To set a carton guide's height and reach separately, a joint must connect two 10 mm steel rods that cross at right angles: one upright and fixed, the other level and carrying the guide rail. Each rod has to slide freely when released and hold at any point when fixed, with a hand key and without disturbing the other. The rods' axes may pass each other at up to 20 mm. A jammed carton pushes along the level rod with 160 N. For the widest carton, the back of the rail must come to within 11 mm of the upright rod's axis. Operators reset it at each change of carton. The yearly need is 240, used in a dry hall.

Two crossing bores in one block are simpler than a pair of hinged jaws, and a 6061-T6 block can be milled and reamed, then cross-drilled in a jig.

The bores are 10.1 mm and lie 13 mm apart, which leaves a 2.9 mm wall between them. Closer together, that wall would soon be gone. The block is 39 x 18 x 18 mm. Its 18 mm width puts the side facing the rail 9 mm from the upright rod's axis, inside the 11 mm allowed, so the block itself can be the rail's outer stop.

Each rod has its own M5 set screw, coming in from its own end of the block, so height and reach are set independently. About 8 mm of thread holds each screw. Each bore has a lead-in at one mouth only, which helps the rod in from that side: the block's +z end for the upright rod, the side facing the rail for the level one. How well the set screws hold against the 160 N push is to be tested.

The model, in CadQuery:

```python
"""Cross clamp. Slides on the upright rod along z; the reach rod slides in it from +y."""

import cadquery as cq

M5 = 5
LEAD_IN = 0.5
ROD_BORE = 10.1
CROSS_CLAMP_W, CROSS_CLAMP_STEP, BLOCK_R = 18, 13, 2

clamp = (
    cq.Workplane("XY", origin=(CROSS_CLAMP_STEP / 2, 0, 0))
    .box(3 * CROSS_CLAMP_STEP, CROSS_CLAMP_W, CROSS_CLAMP_W)
    .edges("|Z")
    .fillet(BLOCK_R)
    .copyWorkplane(cq.Workplane("XY", origin=(0, 0, CROSS_CLAMP_W / 2)))
    .pushPoints([(0, 0)])
    .cskHole(ROD_BORE, ROD_BORE + 2 * LEAD_IN, 90)
    .copyWorkplane(cq.Workplane("ZX", origin=(CROSS_CLAMP_STEP, CROSS_CLAMP_W / 2, 0)))
    .pushPoints([(0, 0)])
    .cskHole(ROD_BORE, ROD_BORE + 2 * LEAD_IN, 90)
)

for x, depth in ((-CROSS_CLAMP_STEP, CROSS_CLAMP_STEP), (2 * CROSS_CLAMP_STEP, -CROSS_CLAMP_STEP)):
    clamp = clamp.cut(cq.Workplane("YZ", origin=(x, 0, 0)).circle(M5 / 2).extrude(depth))

result = clamp
```
